- Job: holds a two-stage gear train and its oil, and carries the drive on its output flange. 400 a year; coolant spray outside.
- Datum: rear joint face, on the output axis; z runs forward.
- Output bearing 52 x 15 at z 79.5, then shim, circlip and a 52 x 7 shaft seal ending at 106.
- Countershaft 40 below: bearing 32 x 10 at z 59.5, with a 0.5 shim in front.
- Bearing plate, 82 x 62 with a lobe 44 wide down to 62 below the axis, seats at z 32.5: M6 at (±34, ±24), 5 mm dowels at (36.5, 15.5) and (-36.5, -15.5).
- Wheels: 62.4 diameter on the countershaft, z 3.5 to 15.5; 63.6 on the axis, z 34.5 to 54.5.
- Rear cover, 97 wide, from 62 above to 80 below: M6 at (±40.5, 53) and (±40.5, -71), dowels at (±41, -51).
- Machine face at z 103.5: H7 recess 110 x 3.3, four M8 on 130.
- Rating plate on top: two grooved pins, 2 x 5, at x ±34, z 19.5.
- Loads: 60 N m; bearings up to 1.3 kN.
- Free room: 100 below the axis.

The case must hold two shafts 40 mm apart, keep oil in and pass 60 N m to a flange. I choose cast iron: it is stiff and grows with the steel bearings. At 400 a year a sand mould with one core gives the hollow shape without a costly die.

The cored room leaves 2.7 mm round the output wheel and 2.8 mm under the lower one, with 6 mm of floor. Its sides step inward into ledges, which seat the bearing plate and take its screws and dowels. In front, a neck with four ribs joins the body to the flange. The corners between the ribs stay open for the M8 heads, and their seats are milled 2 mm into the 11 mm flange.

One 52 mm bore takes output bearing, circlip and seal. It is turned in the same chucking as the 110 mm spigot, so shaft and flange share an axis. An M18 filler sits on top. The drain enters low on one side and reaches the sump's floor.

CAD program (CadQuery, mm):

```python
"""Gear case, drawn from the rear joint face on the output axis, with +Z forward and +Y up.

Names that begin with X_ are stations from the rear cover's far face, 12.5 behind that joint face.
"""

import math
import cadquery as cq

EDGE = 0.5  # lead-in on the bearing seats and the spigot
PITCH = {3: 0.5, 4: 0.7, 5: 0.8, 6: 1, 8: 1.25}
CLEAR = {3: 3.4, 4: 4.5, 6: 6.6, 8: 9}
B6201_OUTSIDE, B6201_WIDTH = 32, 10
B6205_OUTSIDE, B6205_WIDTH = 52, 15
CLIP_52_GROOVE, CLIP_52_SLOT, CLIP_52_T = 55, 2.15, 2  # DIN 472
FILLER_D = 18  # DIN 908
DRAIN_D, DRAIN_PITCH = 10, 1
DOWEL_L = 16
DOWEL_PROUD = 6
DOWEL_TIGHT = 4.99
DOWEL_IN_CASE = DOWEL_L - DOWEL_PROUD + 0.8
SHIM_T = 0.5
CENTRES = 40
BEVEL = 7.5
AXIS_H, CASE_TOP, CASE_W = 80, 62, 97
COVER_T = 12.5
BODY_L, CASE_NECK_L, FLANGE_T = 63.5, 29, 11
SIDE_BEVEL, CORNER_BEVEL = 2, 3.5  # cast on the flange's back
SCREW_SEAT_FROM, SCREW_SEAT_SUNK, SCREW_SEAT_R = 37.5, 2, 8  # milled into the four corners of the flange's back
FLANGE_W, FLANGE_D, FLANGE_CIRCLE, SPIGOT_D, SPIGOT_L = 124, 160, 130, 110, 3  # IEC 60072 flange FF130, cut square
NECK_D, TOP_RIB_W, SIDE_RIB_W, CAST_FILLET, FLARE_R = 82, 35, 43, 3, 5
BOTTOM_RIB_W = 44
X_CASE = COVER_T  # the cover lies on the case iron to iron, on a film of anaerobic flange sealant
X_FLANGE = X_CASE + BODY_L + CASE_NECK_L
X_BLOCK, X_SCREW_SEAT = X_FLANGE + FLANGE_T, X_FLANGE + SCREW_SEAT_SUNK
X_FILLER, FILLER_SEAT_D, FILLER_SUNK = 70.5, 24, 2.5
X_DRAIN, DRAIN_DOWN, DRAIN_SEAT_D, DRAIN_SUNK, DRAIN_THREAD, DRAIN_DEPTH, FILLER_DEPTH = 55, 70, 15, 5.5, 15.5, 27, 19  # the drain's bore reaches the sump's floor
X_RATING = 32
RIVET_AT = 34
RIVET_D = 2
RIVET_L = 5
ROOM_W, ROOM_TOP, ROOM_BOTTOM, ROOM_CROSS_W, ROOM_CROSS_H = 68, 55, 74, 85, 68
LEDGE_GAP, WHEEL_ROOM_D, FRONT_ROOM_TOP, SHAFT_WAY_D, OIL_WAY_W = 54, 69, 47, 38, 22
NECK_ROOM_W, NECK_ROOM_H = 64, 32
X_LEDGE, X_FRONT_WALL, X_OIL_WAY, CORE_FILLET = 43, 70, 88, 2.5
COVER_SCREW_THREAD = 14
PLATE_W = 82
PLATE_H = 62
PLATE_T = 15
PLATE_R = 8
PLATE_PLAY = 1
X_PLATE = 30
PLATE_SCREW_THREAD = 14
X_PLATE_SEAT = X_PLATE + PLATE_T
X_COUNTER_FRONT = 72
X_OUTPUT_BEARING = 92
X_OUTPUT_CLIPS = X_OUTPUT_BEARING + B6205_WIDTH + SHIM_T
X_SPIGOT = X_BLOCK + SPIGOT_L


def polar(radius, *angles):
    return [(radius * math.cos(math.radians(a)), radius * math.sin(math.radians(a))) for a in angles]


CORNERS = (45, 135, 225, 315)
FLANGE_SCREWS = polar(FLANGE_CIRCLE / 2, *CORNERS)
COVER_SCREWS = [(40.5, 53), (-40.5, 53), (-40.5, -71), (40.5, -71)]
COVER_DOWELS, PLATE_DOWELS = [(41, -51), (-41, -51)], [(36.5, 15.5), (-36.5, -15.5)]
PLATE_SCREWS = [(34, 24), (-34, 24), (-34, -24), (34, -24)]
RIVETS = [(side * RIVET_AT, X_RATING - X_CASE) for side in (-1, 1)]
OUTPUT_RELIEF_D, OUTPUT_RELIEF_L, COUNTER_RELIEF_D, COUNTER_RELIEF_L = 45, 6, 22, 1.5  # the output's relief breaks into the oil way
X_COUNTER_FLOOR = X_COUNTER_FRONT + B6201_WIDTH + SHIM_T
# The circlip rests on a shim: the groove's loaded flank leaves no play
CASE_CLIP_GROOVE_Z = X_OUTPUT_CLIPS - X_CASE + CLIP_52_T - CLIP_52_SLOT


def level(z):
    return cq.Workplane("XY", origin=(0, 0, z))


def block(width, bottom, top, start, length):
    """A block centred on x = 0, from bottom to top in y, that rises from z = start."""
    return level(start).center(0, (bottom + top) / 2).rect(width, top - bottom).extrude(length)


def turned(points):
    """A solid of revolution about Z from points (radius, z)."""
    return cq.Workplane("XZ").polyline(points).close().revolve(360, (0, 0, 0), (0, 1, 0))


def case_body():
    return (
        block(CASE_W, -AXIS_H, CASE_TOP, 0, BODY_L)
        .edges("|Z").chamfer(BEVEL)
        .edges("|Z").fillet(CAST_FILLET)
    )


def flange_plate(back):
    return (
        level(back).rect(FLANGE_W, FLANGE_W).extrude(FLANGE_T)
        .intersect(level(back).circle(FLANGE_D / 2).extrude(FLANGE_T))
        .edges("|Z").fillet(CAST_FILLET)
    )


def drill_point(d):
    return d / 2 * math.tan(math.radians(20))


def drilled(d, depth):
    """A blind hole up from z = 0."""
    return turned([(0, 0), (d / 2, 0), (d / 2, depth), (0, depth + drill_point(d))])


def seat(d, depth):
    """A flat-bottomed bore up from z = 0, with its lead-in."""
    return turned([(0, 0), (d / 2 + EDGE, 0), (d / 2, EDGE), (d / 2, depth), (0, depth)])


def core_depth(d, depth):
    return depth + 3 * PITCH[d]


def tapped(d, depth):
    """A blind thread up from z = 0, with its core hole."""
    core = drilled(round(d - PITCH[d], 1), core_depth(d, depth))
    return core.union(level(0).circle(d / 2).extrude(depth))


def placed(tool, workplane, points):
    """Copies of a tool at the points, each pointing along the workplane's normal."""
    return workplane.pushPoints(points).eachpoint(lambda loc: tool.val().moved(loc), True)


def neck_notches():
    """The four corners that are open between the neck's ribs."""
    reach = FLANGE_D / 2 + 10
    return (
        level(BODY_L).rect(2 * reach, 2 * reach).extrude(CASE_NECK_L)
        .cut(level(BODY_L).circle(NECK_D / 2).extrude(CASE_NECK_L))
        .cut(block(TOP_RIB_W, 0, reach, BODY_L, CASE_NECK_L))
        .cut(block(BOTTOM_RIB_W, -reach, 0, BODY_L, CASE_NECK_L))
        .cut(block(2 * reach, -SIDE_RIB_W / 2, SIDE_RIB_W / 2, BODY_L, CASE_NECK_L))
        .edges("|Z").filter(lambda e: math.hypot(e.Center().x, e.Center().y) < NECK_D / 2 + 1)
        .fillet(CAST_FILLET + 1)
        .edges("not |Z").filter(lambda e: max(abs(e.Center().x), abs(e.Center().y)) < FLANGE_W / 2 + 10)
        .fillet(CAST_FILLET)
    )


def rear_room():
    """The cored room beside the first stage; its thick corners take screws and dowels."""
    length = X_LEDGE - X_CASE
    return (
        block(ROOM_W, -ROOM_BOTTOM, ROOM_TOP, 0, length)
        .union(block(ROOM_CROSS_W, -ROOM_CROSS_H / 2, ROOM_CROSS_H / 2, 0, length))
        .edges("|Z").fillet(CAST_FILLET + 1)
        .faces(">Z").edges().fillet(CORE_FILLET)
    )


def front_room():
    """The cored room round the second stage, between the ledges of the bearing plate."""
    x, r = LEDGE_GAP / 2, WHEEL_ROOM_D / 2
    y = math.sqrt(r**2 - x**2)
    return (
        level(0)
        .moveTo(x, -ROOM_BOTTOM)
        .lineTo(x, -y)
        .threePointArc((r, 0), (x, y))
        .lineTo(x, FRONT_ROOM_TOP)
        .lineTo(-x, FRONT_ROOM_TOP)
        .lineTo(-x, y)
        .threePointArc((-r, 0), (-x, -y))
        .lineTo(-x, -ROOM_BOTTOM)
        .close()
        .extrude(X_FRONT_WALL - X_CASE)
        .edges("|Z").fillet(CAST_FILLET + 1)
        .faces(">Z").edges().fillet(CORE_FILLET)
    )


def oil_way():
    """Leads from the filler plug down to the front bearing, and hollows the neck between its side ribs."""
    length = X_OIL_WAY - X_CASE
    return (
        block(OIL_WAY_W, 0, FRONT_ROOM_TOP, 0, length)
        .union(block(NECK_ROOM_W, -NECK_ROOM_H / 2, NECK_ROOM_H / 2, 0, length))
        .edges("|Z").fillet(CAST_FILLET)
        .faces(">Z").edges().fillet(CORE_FILLET)
    )


def case_room(end):
    """All that the core leaves open, from the joint face to end."""
    shaft_way = level(0).circle(SHAFT_WAY_D / 2).extrude(end)
    return shaft_way.union(rear_room()).union(front_room()).union(oil_way())


def rib_foot(y, z):
    """The fillet where the bottom rib, its underside at y, meets the body's face at z."""
    reach = BOTTOM_RIB_W / 2 + 2 * CAST_FILLET
    size = CAST_FILLET + 1
    return (
        cq.Workplane("YZ").center(y + 1 - size / 2, z - 1 + size / 2).rect(size, size).extrude(reach, both=True)
        .cut(
            cq.Workplane("YZ").center(y - CAST_FILLET, z + CAST_FILLET)
            .circle(CAST_FILLET).extrude(reach, both=True)
        )
    )


def flange_bevels(back):
    """What the bevels take off the flange's back, at z = back: along both sides and round the corners."""
    def wedge(edge, bevel, over=5):
        return [(edge - bevel - 1, back - 1), (edge + over, back - 1), (edge + over, back + bevel + over)]

    return (
        cq.Workplane("XZ").polyline(wedge(FLANGE_W / 2, SIDE_BEVEL)).close()
        .extrude(FLANGE_D / 2, both=True)
        .mirror("YZ", union=True)
        .union(turned(wedge(FLANGE_D / 2, CORNER_BEVEL)))
    )


def plate_pocket(start, length):
    return (
        level(start).rect(PLATE_W + 2 * PLATE_PLAY, PLATE_H + 2 * PLATE_PLAY).extrude(length)
        .edges("|Z").fillet(PLATE_R + PLATE_PLAY)
    )


flange, face, end = X_FLANGE - X_CASE, X_BLOCK - X_CASE, X_SPIGOT - X_CASE
ledge, plate, wall, floor = X_LEDGE - CORE_FILLET - X_CASE, X_PLATE_SEAT - X_CASE, X_FRONT_WALL - X_CASE, X_COUNTER_FLOOR - X_CASE

screw_seats = (
    cq.Workplane("XZ", origin=(0, -SCREW_SEAT_FROM, 0))
    .pushPoints([(side * FLANGE_W / 2, X_SCREW_SEAT - X_CASE - SCREW_SEAT_R) for side in (-1, 1)])
    .slot2D(FLANGE_W - 2 * SCREW_SEAT_FROM + 2 * SCREW_SEAT_R, 2 * SCREW_SEAT_R)
    .extrude(FLANGE_W / 2)
    .mirror("XZ", union=True)
)

# the side ribs flare into the flange
neck = (
    block(CASE_W, -CASE_TOP, CASE_TOP, BODY_L, CASE_NECK_L)
    .union(block(FLANGE_W - 8, -CASE_TOP, CASE_TOP, flange, 1))
    .edges("|Y").filter(lambda e: abs(e.Center().z - flange) < 0.01 and abs(e.Center().x) < CASE_W / 2 + 1)
    .fillet(FLARE_R)
)

spigot = level(face).circle(SPIGOT_D / 2).extrude(SPIGOT_L).edges(">Z").chamfer(EDGE)

case = (
    case_body()
    .union(neck)
    .union(rib_foot(-FLANGE_W / 2, BODY_L))
    .cut(neck_notches())
    .cut(level(flange).circle(FLANGE_D).extrude(FLANGE_T))
    .union(flange_plate(flange))
    .cut(flange_bevels(flange))
    .union(spigot)
    .cut(screw_seats)
    .cut(case_room(end))
)

# Seats
bearing = X_OUTPUT_BEARING - X_CASE
output_seat = seat(B6205_OUTSIDE, end - bearing).rotate((0, 0, 0), (1, 0, 0), 180).translate((0, 0, end))
counter_seat = seat(B6201_OUTSIDE, floor - wall).translate((0, -CENTRES, wall))
case = (
    case.cut(plate_pocket(ledge, plate - ledge))
    .cut(output_seat)
    .cut(level(end).circle(OUTPUT_RELIEF_D / 2).extrude(-(end - bearing + OUTPUT_RELIEF_L)))
    .cut(level(CASE_CLIP_GROOVE_Z).circle(CLIP_52_GROOVE / 2).extrude(CLIP_52_SLOT))
    .cut(counter_seat)
    .cut(level(wall).center(0, -CENTRES).circle(COUNTER_RELIEF_D / 2).extrude(floor - wall + COUNTER_RELIEF_L))
)

# Holes
dowel_hole = drilled(DOWEL_TIGHT, DOWEL_IN_CASE)
case = (
    case.cut(level(face).pushPoints(FLANGE_SCREWS).circle(CLEAR[8] / 2).extrude(-(FLANGE_T + 1)))
    .cut(placed(tapped(6, COVER_SCREW_THREAD), level(0), COVER_SCREWS))
    .cut(placed(tapped(6, PLATE_SCREW_THREAD), level(plate), PLATE_SCREWS))
    .cut(placed(dowel_hole, level(0), COVER_DOWELS))
    .cut(placed(dowel_hole, level(plate), PLATE_DOWELS))
    .cut(placed(drilled(RIVET_D, RIVET_L + 1), cq.Workplane("XZ", origin=(0, CASE_TOP, 0)), RIVETS))
    .copyWorkplane(cq.Workplane("ZX", origin=(0, CASE_TOP, X_FILLER - X_CASE)))
    .pushPoints([(0, 0)])
    .cboreHole(FILLER_D, FILLER_SEAT_D, FILLER_SUNK, FILLER_DEPTH)
    .copyWorkplane(cq.Workplane("YZ", origin=(CASE_W / 2, -DRAIN_DOWN, X_DRAIN - X_CASE)))
    .pushPoints([(0, 0)])
    .cboreHole(DRAIN_D - DRAIN_PITCH, DRAIN_SEAT_D, DRAIN_SUNK, DRAIN_DEPTH)
    .pushPoints([(0, 0)])
    .hole(DRAIN_D, DRAIN_THREAD)
)

result = case
```
